A crop drone's frame has two channel-shaped side rails that open toward each other; this piece ties them together and stops the battery from sliding back. Measured from the aircraft's centre line, one upright M6 screw passes through each rail at 153 mm, where the rail's flanges leave a gap 54.3 mm high; the rails' leaning webs stand about 333 mm apart at the top of that gap and 352 mm at its bottom, and 30 mm are free fore and aft between battery and hopper. A skidding touchdown sends 500 N from rail to rail and the battery pushes with 70 N at mid-span, in fertilizer dust and wash water; we need 2,000 a year.

The gap between the flanges settles the section, not the stress. A box 54 mm high leaves 0.3 mm to slide in, and the screws then clamp the flanges against it with hardly any bending.

I use a 6063-T6 extrusion, 20 mm wide, with 2 mm sides and 3 mm top and bottom. At the screw holes 272 mm² are left, which carry 500 N at 1.8 MPa. The battery's push gives 70 x 306/4 = 5.4 N m, or under 3 MPa on 1,960 mm³.

It is sawn to 328 mm, which keeps each end about 2.5 mm off the web at its closest. Two 6.6 mm holes go right through. A year's need is 656 m, about 550 kg, enough to justify a die. Black anodising protects it from fertilizer.

CAD program (CadQuery, mm):

```python
"""Cross member."""

import cadquery as cq

RAIL_X = 153
BOX_W = 20
BOX_H = 54
BOX_WALLS = (2, 3)
CROSS_L = 328

SIDES = (1, -1)

# Outline and void of the extrusion that the cross member is cut from.
outline = (
    cq.Workplane("XZ")
    .rect(BOX_W, BOX_H)
    .extrude(CROSS_L / 2, both=True)
    .edges("|Y")
    .fillet(1)
)
void = (
    cq.Workplane("XZ")
    .rect(BOX_W - 2 * BOX_WALLS[0], BOX_H - 2 * BOX_WALLS[1])
    .extrude(CROSS_L / 2, both=True)
    .edges("|Y")
    .fillet(1)
)

# A length of that extrusion along y, with upright holes
result = (
    outline.cut(void)
    .faces(">Z")
    .workplane(origin=(0, 0, 0))
    .pushPoints([(0, s * RAIL_X) for s in SIDES])
    .hole(6.6, BOX_H)
)
```
